- The adjustable end stop for a coil spring that holds a reel on its arbor. Where it is set decides how hard the reel is pressed against the brake or flange behind it.
- Arbor: plain steel, 12.8 mm in diameter. With the reels for 24 mm tape, 80 mm of it is free in front of this part; with those for 72 mm tape, the widest, about 35 mm.
- Spring: 26 mm outside, 1.8 mm wire, free length 45 mm, 11 N at 30 mm. It should come off together with this part, so that nobody loses it.
- Set, locked and released by hand, without tools, at each reel change.
- When released, it must not shoot off the arbor under the spring's push.
- Three in each machine, 600 a year.

Three things act on this ring: a lock, a drag and the spring. I turn it from acetal rod, which slides on the arbor without marking it.

**Lock:** an M5 hole takes a star knob, whose stud presses on the arbor. With 33 mm outside and a bore of 12.9 mm, the thread is 10 mm long, which plastic needs.

**Drag:** an M4 hole at a right angle to it takes a ball plunger that rubs on the arbor all the time. The spring loses about 0.7 N a millimetre, so a rub of 4 N balances it after some 10 mm. The ring is moving by then: the spring gives it 11 N × 15 mm / 2 = 83 N mm in all, which the rub uses up after some 21 mm. Even with the widest reels, that is some 14 mm short of the arbor's end.

**Spring:** a spigot of 22.9 mm, 8 mm long, is larger than the spring's nominal 22.4 mm inside, to grip its end coils. The springs' diameter varies by some 0.3 mm either way: on a spigot of only 22.48 mm, one of 22.7 mm inside would sit 0.22 mm loose and could drop off. At 22.9 mm the spigot still grips that one by 0.2 mm, and it opens the tightest, of 22.1 mm, by 0.8 mm, which the wire stands easily.

The body is 14 mm long, with both holes in the middle. The bore has 1 mm chamfers to find the arbor.

The model, in CadQuery:

```python
"""Reel collar. z = 0 is the spring's seat. The further in the star knob clamps it, the harder the reel is braked."""

import cadquery as cq

ARBOR_D = 12.8
REEL_COLLAR_D = 33
REEL_COLLAR_L = 14
COLLAR_SPIGOT_D = 22.9
SPIGOT_L = 8

collar = (
    cq.Workplane("XY")
    .circle(REEL_COLLAR_D / 2)
    .extrude(REEL_COLLAR_L)
    .union(cq.Workplane("XY").circle(COLLAR_SPIGOT_D / 2).extrude(-SPIGOT_L))
    .faces(">Z")
    .workplane()
    .hole(ARBOR_D + 0.1)
    .faces("<Z or >Z")
    .edges()
    .chamfer(1)
)

m5 = cq.Workplane("YZ", origin=(REEL_COLLAR_D / 2, 0, REEL_COLLAR_L / 2)).circle(5 / 2).extrude(-12)  # tapped M5
m4 = cq.Workplane("XZ", origin=(0, -REEL_COLLAR_D / 2, REEL_COLLAR_L / 2)).circle(4 / 2).extrude(-12)  # tapped M4

result = collar.cut(m5).cut(m4)
```
